Hand lever for a quick-release collar on a bicycle's telescoping posts. The same lever serves two collars.

- It turns on a barrel nut, 10 mm diameter and 16 mm long, tapped across for an M6 screw.
- The screw crosses the collar's slit. The post's axis lies 31.5 mm from the screw's axis on one collar, which is 51 mm round, and 28.5 mm on the other, 45 mm round.
- The lever presses on a bronze seat 16 mm wide, hollowed to 11 mm radius in its middle. The hollow narrows by 1.5 degrees toward each side, to match the draft of the lever's cam. The bottom of the hollow is 13.3 mm from the slit's middle plane.
- Shut, the lever must stay shut under load and lie close round the collar. Open, it swings about 200 degrees.
- Screw tension: up to 2 kN.
- Worked by bare hand, outdoors in rain and salt.
- 60,000 a year.

The lever is a cam with a curved handle, forged in 6061-T6 and black anodised. Its profile lies in the parting plane, with 1.5 degrees of draft on the sides.

The cam is 9.5 mm in radius, so it sits inside the 11 mm hollow, and its centre is 1.2 mm off the pivot. With the handle resting on its collar, the high point has been passed by about 9 degrees on the larger collar and 16 on the smaller, so screw tension pushes the handle shut.

A 10.2 mm hole takes the barrel nut and leaves about 3 mm of metal at the thinnest side. A 6.5 mm slot clears the M6 screw as the lever swings and leaves two cheeks of 4.75 mm, which share the load.

The handle is 7 mm thick and bends round the collar. Its tip is 75 mm from the pivot, for leverage without standing out to catch clothing.

The edges round the two flat faces have a 1 mm radius. Square ones would dig into the fingers, and the forging would not fill them cleanly. On the cam the radius leaves about 3.8 mm of each cheek's width to press on the seat, and about 2 mm of flat face beside the hole at the thinnest side.

The part in OpenSCAD (millimetres):

```openscad
// Clamp lever. It turns about z, on the barrel nut's axis; shut, its handle reaches over the collar toward +x and its cam presses toward -y.

$fn = 96;
ARC_STEPS = 48;   // facets along each arc of the outline
EDGE_STEPS = 8;   // facets across each rounded edge
eps = 0.01;

LEVER_DRAFT = 1.5;
CAM_R = 9.5;
CAM_THROW = 1.2;
CAM_PAST = 12;
LEVER_W = 16;
LEVER_SLOT = 6.5;
LEVER_FORK = 11;
BARREL_D = 10;
CLAMP_HANDLE = [[0, 0], [36, 3.5], [66, -28]];
THICKNESS = 7;
PRESSES = 270;
FILLET_R = 4;
EDGE_R = 1;

function polar(r, angle) = r * [cos(angle), sin(angle)];

function heading(start, end) = atan2(end.y - start.y, end.x - start.x);

// The centre of the circle through three points
function arc_centre(a, b, c) =
    let (u = b - a, v = c - a)
    a + [v.y * (u * u) - u.y * (v * v), u.x * (v * v) - v.x * (u * u)] / (2 * cross(u, v));

// The handle's centre line is an arc, and its two sides are concentric with it
centre = arc_centre(CLAMP_HANDLE[0], CLAMP_HANDLE[1], CLAMP_HANDLE[2]);
tip = CLAMP_HANDLE[2];
bend = norm(tip - centre);
inner = bend - THICKNESS / 2;
outer = bend + THICKNESS / 2;
cam = polar(CAM_THROW, PRESSES - CAM_PAST);

// The direction from the cam to the centre of a fillet between the cam and a side of the handle
function cam_fillet(fillet_centre_r) =
    let (d = norm(centre - cam), r = CAM_R + FILLET_R)
    heading(cam, centre) + acos((d * d + r * r - fillet_centre_r * fillet_centre_r) / (2 * d * r));

top_angle = cam_fillet(outer + FILLET_R);
bottom_angle = cam_fillet(inner - FILLET_R);
top = cam + polar(CAM_R + FILLET_R, top_angle);
bottom = cam + polar(CAM_R + FILLET_R, bottom_angle);
handle_top = heading(centre, top);
handle_bottom = heading(centre, bottom);
handle_tip = heading(centre, tip);

// The lever's outline at a height above the parting plane, drawn in by an inset
function section(z, inset) =
    let (arcs = [
        [cam, CAM_R - inset, top_angle, bottom_angle + 360],
        [bottom, FILLET_R + inset, bottom_angle + 180, handle_bottom],
        [centre, inner + inset, handle_bottom, handle_tip],
        [tip, THICKNESS / 2 - inset, handle_tip + 180, handle_tip + 360],
        [centre, outer - inset, handle_tip, handle_top],
        [top, FILLET_R + inset, handle_top + 180, top_angle + 180]
    ])
    [for (arc = arcs, i = [0 : ARC_STEPS - 1])
        let (p = arc[0] + polar(arc[1], arc[2] + (arc[3] - arc[2]) * i / ARC_STEPS))
        [p.x, p.y, z]];

// Height and inset of the rounded edge, from the drafted side up to the flat face
edge_z = LEVER_W / 2 - EDGE_R;
edge_inset = edge_z * tan(LEVER_DRAFT) + EDGE_R / cos(LEVER_DRAFT);
edge = [for (i = [0 : EDGE_STEPS])
    let (a = LEVER_DRAFT + (90 - LEVER_DRAFT) * i / EDGE_STEPS)
    [edge_z + EDGE_R * sin(a), edge_inset - EDGE_R * cos(a)]];

// A forging that is parted in its middle plane, with the edges of its flat faces rounded for the fingers and the die
module forging() {
    levels = concat(
        [for (i = [EDGE_STEPS : -1 : 0]) [-edge[i][0], edge[i][1]]],
        [[0, 0]],
        edge
    );
    n = 6 * ARC_STEPS;
    last = len(levels) - 1;

    polyhedron(
        points = [for (level = levels) each section(level[0], level[1])],
        faces = concat(
            [[for (i = [0 : n - 1]) i]],
            [for (k = [0 : last - 1], i = [0 : n - 1], half = [0, 1])
                let (j = (i + 1) % n, low = k * n, high = low + n)
                half == 0 ? [low + i, high + i, high + j] : [low + i, high + j, low + j]],
            [[for (i = [n - 1 : -1 : 0]) last * n + i]]
        ),
        convexity = 6
    );
}

module gap() {
    translate([-CAM_R - 2, -CAM_R - 2, -LEVER_SLOT / 2])
        cube([LEVER_FORK + CAM_R + 2, 2 * (CAM_R + 2), LEVER_SLOT]);
}

module barrel_hole() {
    cylinder(h = LEVER_W + 2 * eps, d = BARREL_D + 0.2, center = true);
}

difference() {
    forging();
    gap();
    barrel_hole();
}
```
